Where the lead leaves a servo's case we need something that keeps out splashes and grit and protects the lead from the edge of the metal.

The opening is a notch in a 1.2 mm aluminium end wall, 5.2 mm wide and 4 mm high. The wall's inner face is flat for only 4.5 mm, centred on the notch; to either side it curves inward at 2.3 mm radius, and is 0.2 mm further in at 3.2 mm from the middle. It is open at the bottom until the nylon cover closes it, and the cover's 0.7 mm seal cord runs underneath. The lead passes through the middle of the notch. It is flat, with three cores of 1.3 mm side by side at 1.3 mm pitch, and is threaded through before soldering.

Inside, the circuit board ends 1.05 mm from the wall. Outside, keep within 2.5 mm of it. The lead bends sharply just beyond the case. Oil and grease may be present. We use 20,000 a year.

Nitrile stands up to grease and is soft enough to seal by squeeze alone, so this is one pressed rubber part with a side core for the lead.

The body in the notch is 5.6 × 4.4 mm, 0.2 mm over on every side. Closing the cover compresses it and presses it onto the seal cord below, which keeps the seam closed across the notch.

A flange on each side of the wall, 0.9 mm thick and 6.4 mm wide, stops it moving in or out. The inner one stays clear of the board. Its corners next to the wall are bevelled by 0.3 mm where the wall curves inward, and the rubber gives by the 0.1 mm that still overlaps. Both end level with the bottom of the notch, so the cover still closes flat.

The lead's way is three 1.2 mm holes joined by a 0.6 mm slot, slightly smaller than the 1.3 mm cores, so the rubber grips them. Outside, a tapered sleeve 1.2 mm long supports the lead at its bend. The whole stands 2.1 mm out from the wall.

The model, in CadQuery:

```python
"""Grommet. Its origin is the middle of the lead, in the wall's outer face."""

import cadquery as cq

WALL = 1.2
LEAD_D = 1.3
GROMMET_W, GROMMET_H, GROMMET_LIP, GROMMET_FLANGE, SLEEVE_L, SLEEVE_WALL = 5.2, 4, 0.6, 0.9, 1.2, 1.1
GROMMET_SQUEEZE, LEAD_GRIP_D, LEAD_WEB = 0.2, 1.2, 0.6


def flange(x):
    return cq.Workplane("XY", origin=(x, 0, -GROMMET_H / 2)).box(
        GROMMET_FLANGE, GROMMET_W + 2 * GROMMET_LIP, GROMMET_H + GROMMET_LIP, centered=(False, True, False)
    )


def lead_way():
    """The flat three-core lead's section, a little smaller, so that the rubber grips and seals it."""
    cores = (
        cq.Workplane("YZ")
        .pushPoints([(-LEAD_D, 0), (0, 0), (LEAD_D, 0)])
        .circle(LEAD_GRIP_D / 2)
        .extrude(GROMMET_W, both=True)
    )
    web = cq.Workplane("YZ").rect(2 * LEAD_D, LEAD_WEB).extrude(GROMMET_W, both=True)
    return cores.union(web)


body = cq.Workplane("XY", origin=(-WALL / 2, 0, 0)).box(
    WALL, GROMMET_W + 2 * GROMMET_SQUEEZE, GROMMET_H + 2 * GROMMET_SQUEEZE
)
outer_flange = flange(0)
inner_flange = flange(-WALL - GROMMET_FLANGE).edges("|Z and >X").chamfer(GROMMET_LIP / 2)
sleeve = (
    cq.Workplane("YZ", origin=(GROMMET_FLANGE, 0, 0))
    .slot2D(3 * LEAD_D + 2 * SLEEVE_WALL, LEAD_D + 2 * SLEEVE_WALL)
    .extrude(SLEEVE_L, taper=7)
)
grommet = body.union(outer_flange).union(inner_flange).union(sleeve).cut(lead_way())

result = grommet
```
